A gearmotor steers a vehicle's drive wheel through a large toothed ring. This is the small gear on its shaft.

- Ring: 90 teeth, module 5, 20° pressure angle, 45 wide. The two axes are 270 apart and are bored in one set-up.
- Shaft: 40 mm, with a parallel key 12 wide that stands 3 mm out of it. The shaft has a shoulder above; a washer and screw close it below.
- Torque: 240 Nm rated, 400 Nm peak, in both directions, with frequent reversals.
- Speed: 25 rpm.
- The mesh is greased but open to hall dust.
- The gear must come off downward without moving the motor.
- 24 a year.

Centre distance and ring leave 2 x 270/5 - 90 = 18 teeth. That is just above the 17 at which a 20° hob starts to undercut, so standard teeth will do. The gear is as wide as the ring, 45 mm.

At 400 Nm the tooth force is 400/0.045 = 8.9 kN, and root bending is about 8,900/(45 x 5 x 0.31) = 128 MPa. The teeth reverse constantly and grease will carry dust, so I choose 42CrMo4, hobbed and then hardened. The root corners are rounded by 2.5 mm, which matters under reversal. The teeth are thinned by 0.25 mm for backlash.

The bore is reamed to 40 mm with a small lead-in at the shoulder end. The keyway is broached through, so the gear slides off downward. Its top is 23.3 mm from the axis, which leaves nearly 15 mm of steel under the teeth.

The part in build123d (millimetres):

```python
"""Pinion."""

import math
from functools import cache
from build123d import *

SIDES = (-1, 1)
Z = Vector(0, 0, 1)
CUT = Mode.SUBTRACT
LEAD_IN = 1  # chamfer at the mouth of a reamed hole


def sin(degrees):
    return math.sin(math.radians(degrees))


def cos(degrees):
    return math.cos(math.radians(degrees))


def block(x0, x1, y0, y1, z0, z1, mode=Mode.ADD):
    with Locations(((x0 + x1) / 2, (y0 + y1) / 2, (z0 + z1) / 2)):
        Box(abs(x1 - x0), abs(y1 - y0), abs(z1 - z0), mode=mode)


def reamed(d, x, y, top):
    """A through hole H7, with its lead-in."""
    with Locations((x, y, top)):
        CounterSinkHole(d / 2, d / 2 + LEAD_IN, counter_sink_angle=90)


def gear(module, teeth, backlash):
    """An involute spur gear of 20 degrees, with a tooth on +x."""
    pitch = module * teeth / 2
    base, tip, root = pitch * cos(20), pitch + module, pitch - 1.25 * module
    involute = lambda r: math.degrees(math.tan(math.acos(min(base / r, 1))) - math.acos(min(base / r, 1)))
    half = lambda r: 90 / teeth - math.degrees(backlash / 2 / pitch) + involute(pitch) - involute(r)
    start = max(base, root)
    radii = [start + (tip - start) * (k / 5) ** 1.5 for k in range(6)]
    spot = lambda r, a: Vector(r * cos(a), r * sin(a))
    edges = []
    for a in (360 * k / teeth for k in range(teeth)):
        for way in SIDES:
            edges.append(Edge.make_spline([spot(r, a + way * half(r)) for r in radii]))
            if root < base:
                edges.append(Edge.make_line(spot(root, a + way * half(root)), spot(base, a + way * half(base))))
        edges.append(Edge.make_three_point_arc(spot(tip, a - half(tip)), spot(tip, a), spot(tip, a + half(tip))))
        edges.append(Edge.make_three_point_arc(spot(root, a + half(root)), spot(root, a + 180 / teeth), spot(root, a + 360 / teeth - half(root))))
    return Face(Wire.combine(edges)[0])


MODULE = 5
PINION_TEETH = 18
BACKLASH = 0.25
RING_H = 45
PINION_BORE = 40
PINION_KEY = 12
PINION_KEY_TOP = 23.3


@cache
def make_pinion():
    with BuildPart() as pinion:
        teeth = gear(MODULE, PINION_TEETH, BACKLASH)
        extrude(teeth.fillet_2d(0.5 * MODULE, teeth.vertices().sort_by_distance((0, 0, 0))[:2 * PINION_TEETH]), RING_H, dir=Z)
        reamed(PINION_BORE, 0, 0, RING_H)
        block(0, PINION_KEY_TOP, -PINION_KEY / 2, PINION_KEY / 2, 0, RING_H, CUT)
    return pinion.part


result = make_pinion()
```
